- One of two equal arms that raise a camera deck, one on each side; 300 a year.
- Datum: the drive shaft's axis and the lift's middle plane; x along the arm, y outward.
- Drive shaft: 8.96 mm square from y = 24.3 to 38.8, M6 thread in its end. The housing's wall is at y = 24, with a 22 mm shaft seal flush in it. The arm must also place the shaft endways.
- Cross pins at x = 50, 122.2 and 244.4: 8 mm thick up to a shoulder at y = 32, then 6 mm to 38.8, with M4 threads in their ends.
- The deck's side is at y = 24, at the last pin.
- A crossing arm moves between y = 24.5 and 31.5; its end pivots stay 34 mm or more from this arm's.
- The left arm carries a cable in two screwed clips on its upper edge.
- Swing 58 degrees; peak torque 15 N m. Wet, dirty pipes.

The arm is a flat bar, 7 mm thick and 16 mm high, that lies just outside the crossing arm. It is milled from 7075-T6 and anodised. If one arm took all 15 N m, 13 N m would be left at the front clip's screw hole; over the 197 mm³ there that is about 67 MPa.

The front end has a broached 9 mm square. A boss reaches 7.7 mm inward to within 0.3 mm of the housing. It is drawn out 8 mm along the arm, past the rim of the seal, so it bears on metal. With one arm on each side, this places the drive shaft endways.

A round boss at the rear fills the gap to the deck in the same way and clears the 8 mm pin by 0.2 mm. The three pin holes are 6 mm with a lead-in, and screws clamp the arm against the pins' shoulders. A 4 mm pad thickens the outer face near the rear.

M3 holes for the clips lie at 30 and 65 mm. The arm is otherwise symmetrical, so one piece serves both sides; on the right the holes face down and stay empty.

The part in CadQuery (millimetres):

```python
"""Outer link. z runs outward from the arm's inner face, which is at the brief's y = 32; y points up on the left arm."""

import math
import cadquery as cq

LEAD_IN = 0.8  # on the diameter of a seat's mouth
LIFT_GAP = 34
LIFT_SPAN = 242
LINK_L = math.hypot(LIFT_SPAN, LIFT_GAP)
LINK_T = 7
LINK_H = 16
LINK_END = 18
OUTER_Y = 32
BOSS_Y = 24.3
LINK_PAD = 4
PIN_D = 8
PIN_END = 6
SQUARE = 9
BOSS_REACH = 8  # the front boss reaches past the seal to the housing's wall, and places the drive shaft endways
OUTER_CLIPS = (30, 65)
GAS_ARM = 50


def link_bar():
    """A link along +x from its front pivot, its inner face on z = 0."""
    reach, r, h = 20, LINK_END / 2, LINK_H / 2
    return (
        cq.Workplane("XY")
        .moveTo(0, -r)
        .lineTo(r + 2, -r)
        .lineTo(reach, -h)
        .lineTo(LINK_L - reach, -h)
        .lineTo(LINK_L - r - 2, -r)
        .lineTo(LINK_L, -r)
        .threePointArc((LINK_L + r, 0), (LINK_L, r))
        .lineTo(LINK_L - r - 2, r)
        .lineTo(LINK_L - reach, h)
        .lineTo(reach, h)
        .lineTo(r + 2, r)
        .lineTo(0, r)
        .threePointArc((-r, 0), (0, -r))
        .close()
        .extrude(LINK_T)
        .edges("|Z")
        .edges(cq.selectors.BoxSelector((r, -r - 1, -1), (LINK_L - r, r + 1, LINK_T + 1)))
        .fillet(10)
    )


pad = (
    cq.Workplane("XZ")
    .polyline([
        (LINK_L - 46, LINK_T),
        (LINK_L - 12, LINK_T),
        (LINK_L - 12, LINK_T + LINK_PAD),
        (LINK_L - 42, LINK_T + LINK_PAD),
    ])
    .close()
    .extrude(LINK_H / 2, both=True)
)

boss_plane = cq.Workplane("XY", origin=(0, 0, BOSS_Y - OUTER_Y))
front_boss = (
    boss_plane.center(BOSS_REACH / 2, 0)
    .slot2D(BOSS_REACH + LINK_END - 1, LINK_END - 1)
    .extrude(OUTER_Y - BOSS_Y)
)
rear_boss = boss_plane.center(LINK_L, 0).circle((LINK_END - 1) / 2).extrude(OUTER_Y - BOSS_Y)

link = (
    link_bar()
    .union(pad)
    .union(front_boss)
    .union(rear_boss)
    .cut(cq.Workplane("XY").rect(SQUARE, SQUARE).extrude(10, both=True))
)

boss_end = cq.Workplane(cq.Plane((0, 0, BOSS_Y - OUTER_Y), (1, 0, 0), (0, 0, -1)))
inner_face = cq.Workplane(cq.Plane((0, 0, 0), (1, 0, 0), (0, 0, -1)))
upper_edge = cq.Workplane("ZX", origin=(0, LINK_H / 2, 0))

link = (
    link.copyWorkplane(boss_end)
    .pushPoints([(LINK_L, 0)])
    .hole(PIN_D + 0.2, OUTER_Y - BOSS_Y)
    .copyWorkplane(inner_face)
    .pushPoints([(x, 0) for x in (GAS_ARM, LINK_L / 2, LINK_L)])
    .cskHole(PIN_END, PIN_END + LEAD_IN, 90, LINK_T)
    .copyWorkplane(upper_edge)
    .pushPoints([(LINK_T / 2, x) for x in OUTER_CLIPS])
    .hole(3, 7)
)

result = link
```
